This short shaft carries the driven end of a roller brush and brings it the torque. Measure along its axis from the inner face of the hood's end plate, outward positive.

- Brush hub: 15 mm bore, from −39 to −10 mm. An M6 set screw meets the shaft at −20 mm.
- End plate: 0 to 5 mm, with a 29 mm hole. The shaft goes in from outside, and grit must be kept from the bearing.
- Bearing 6002 (15 x 32 x 9): 5 to 14 mm. Its inner ring turns with the shaft.
- Toothed pulley with its spacer: 14 to 36 mm, bore 10 mm, key 3 x 3 x 16, held by an M4 end screw.

Torque is 4.3 N m, 8 at peak, with a belt pull of 419 N at peak, centred at 26.5 mm. Dirty water on the brush's side. 100 a year.

The brush's side is always wet, so the stub is stainless 304, turned from bar.

A collar 28 mm across and 4 mm wide runs inside the plate's 29 mm hole. It flings off water and grit before they reach the bearing, and still passes through the hole from outside. Next to it a 19.5 mm shoulder stops the bearing's inner ring. The seat is 15.01 mm for a press fit and ends 0.3 mm short of the ring, so the end screw clamps the ring through the pulley.

The pulley's journal is 10 mm, with a 3 mm keyway 1.8 mm deep. On the 8.2 mm left there, 8 N m makes 16 × 8,000 / (π × 8.2³) = 74 MPa in torsion. The belt pulls 12.5 mm beyond the bearing and adds 419 × 12.5 / 54 = 97 MPa in bending.

The shank in the brush is 14.98 mm, so the brush slides off. A milled flat, 1 mm deep and 10 mm long, takes the set screw and keeps its burr below the surface.

CAD program (CadQuery, mm):

```python
"""Drive stub. z runs outward from its end in the brush, which lies at -37 mm from the end plate's inner face; HOOD_X, STUB_FROM and the like count from the brush's middle."""

import cadquery as cq

COARSE = {3: 0.5, 4: 0.7, 5: 0.8, 6: 1, 8: 1.25, 10: 1.5}  # ISO metric pitches
BEARINGS = {6002: (15, 20.4, 32, 9), 6005: (25, 32, 47, 12), 6900: (10, 13.8, 22, 6), 6903: (17, 21.2, 30, 7)}  # bore, inner ring, outside, width; sealed on both sides
END_THREAD = 9
HOOD_X = 545
END_T = 5
END_OUT = HOOD_X + END_T
JOURNAL_D = 10
BELT_PULLEY_W = 22
BELT_PULLEY_X = END_OUT + BEARINGS[6002][3]
SMALL_KEY, FLAT_L, FLAT_DEPTH = (3, 16, 1.8), 10, 1  # DIN 6885; flats for set screws
STUB_D, STUB_FROM, STUB_SCREW_X = 15, 508, 525
STUB_SEAT = 15.01
STUB_SHOULDER = 19.5
END_WAY = 29
STUB_L, DRIVE_END = BELT_PULLEY_X - STUB_FROM, BELT_PULLEY_X + BELT_PULLEY_W - 0.3
FLINGER_Z, RING_Z, RING_END = HOOD_X - STUB_FROM, END_OUT - STUB_FROM, STUB_L - 0.3  # the seat ends short of the bearing's inner ring, so that the pulley clamps the ring
STUB_ROOT = [(STUB_D - 0.02, 0), (STUB_D - 0.02, FLINGER_Z), (END_WAY - 1, FLINGER_Z), (END_WAY - 1, RING_Z - 1), (STUB_SHOULDER, RING_Z - 1)]
DRIVE_STUB_OUTSIDE = [*STUB_ROOT, (STUB_SHOULDER, RING_Z), (STUB_SEAT, RING_Z), (STUB_SEAT, RING_END), (JOURNAL_D - 0.02, RING_END), (JOURNAL_D - 0.02, DRIVE_END - STUB_FROM)]
STUB_FLAT_Z = STUB_SCREW_X - STUB_FROM
STUB_KEY_Z = STUB_L + BELT_PULLEY_W / 2


def section(outside):
    """Half the section of a turned piece, to be revolved about z."""
    points = [(0, outside[0][1]), *[(d / 2, z) for d, z in outside], (0, outside[-1][1])]
    return cq.Workplane("XZ").polyline(points).close()


def drill(d, depth):
    """A blind hole with the drill's point."""
    points = [(0, 2), (d / 2, 2), (d / 2, -depth), (0, -depth - 0.3 * d)]
    return cq.Workplane("XZ").polyline(points).close().revolve(360, (0, 0), (0, 1))


def core(d, pitch):
    """The stock drill for a thread."""
    return round(d - pitch + 0.01, 1) if d < 14 else round(2 * (d - pitch)) / 2


def tap(d, depth):
    """A blind thread, drilled three pitches deeper."""
    pitch = COARSE[d]
    thread = cq.Workplane("XY", origin=(0, 0, -depth)).circle(d / 2).extrude(depth + 2)
    return thread.union(drill(core(d, pitch), depth + 3 * pitch))


def keyway(key, d, z):
    """A closed keyway on the +x side of a shaft."""
    width, length, depth = key
    return cq.Workplane("YZ", origin=(d / 2 - depth, 0, z)).slot2D(length, width, 90).extrude(depth + 1)


def flat(d, z):
    """A flat for a set screw on the +x side of a shaft."""
    return cq.Workplane("XY", origin=(d / 2, 0, z)).box(2 * FLAT_DEPTH, d, FLAT_L)


stub = (
    section(DRIVE_STUB_OUTSIDE)
    .revolve(360, (0, 0), (0, 1))
    .edges("%CIRCLE")
    .filter(lambda e: abs(e.Center().z - RING_END) < 0.01 and e.radius() > JOURNAL_D / 2)
    .chamfer(0.5)
    .faces("<Z").edges().chamfer(0.8)
    .faces(">Z").edges().chamfer(0.5)
    .edges(cq.selectors.RadiusNthSelector(-1)).chamfer(0.3)
    .cut(flat(STUB_D, STUB_FLAT_Z))
    .cut(keyway(SMALL_KEY, JOURNAL_D, STUB_KEY_Z))
    .cut(tap(4, END_THREAD).translate((0, 0, DRIVE_END - STUB_FROM)))
)

result = stub
```
